This is the long member of a rover arm's forearm, between elbow and wrist. Everything is measured from the elbow's upright axis.

At the near end it is welded to the flat face of a 114 mm wide aluminium block, 57 mm out. That face ends 43 mm below this member's axis. At the far end it is welded to an aluminium flange, 108 mm wide and 102 mm high, whose near face is 755.5 mm out. The flange's four screw heads, 10 mm across, stand on your side at ±43 mm across and ±40 mm up, and a key must reach them.

The wrist, with its lift, sensor and spare load, weighs about 11 kg, centred 810 mm out and some 120 mm to one side. Driving over rough ice can treble that. Static sag at the wrist should stay under 0.5 mm. Cables are strapped along it. One a year, working down to −35 °C.

The wrist's weight sits beyond the far end and off to one side, so the forearm bends and twists at once. A round tube handles both.

I take 88.9 mm tube in 6061-T6 with a 3.2 mm wall. At the elbow block the moment is 11 × 9.81 × 0.753 = 81 N m, about 87 with the tube's own weight. On a section modulus of 17.7 cm³ that is 5 MPa, and under 15 MPa on rough ice, so the softened metal beside the welds is no concern. The tube's bending lowers the wrist by about 0.3 mm.

At the far end the diameter is limited by the flange. Its screw heads begin 54 mm from the centre, and the tube's 44.5 mm radius leaves 9 mm for the weld and the key.

At the near end the tube needs a longer block. On a face that ends 43 mm below the axis, its underside hangs 1.5 mm below the lower edge, and the weld cannot run all round. I therefore ask the block's designer to make the block 8 mm longer at its lower end. Its face then reaches 51 mm below the axis and leaves 6.5 mm for the weld. The tube is drawn for that longer block and must not be welded to the short one.

The tube is sawn square at both ends, 698 mm long, to fill the space between block and flange. It has no holes, since the cables run outside.

The model, in build123d:

```python
"""Fore tube."""

from build123d import *

T10 = 9.53
FORE_L = 765
FORE_D = 88.9
TUBE_WALL = 3.175
FORE_BLOCK = 114.3
STANDING = (Align.CENTER, Align.CENTER, Align.MIN)
CUT = Mode.SUBTRACT


def facing(origin, z_dir):
    return Location(Plane(origin, z_dir=z_dir))


def rod(d, start, end, mode=Mode.ADD):
    way = Vector(end) - Vector(start)
    with Locations(facing(start, way)):
        Cylinder(d / 2, way.length, align=STANDING, mode=mode)


FORE_TUBE = (FORE_BLOCK / 2, FORE_L - T10)
d = FORE_D
xs = FORE_TUBE

with BuildPart() as part:
    rod(d, (xs[0], 0, 0), (xs[1], 0, 0))
    rod(d - 2 * TUBE_WALL, (xs[0], 0, 0), (xs[1], 0, 0), CUT)

result = part.part
```
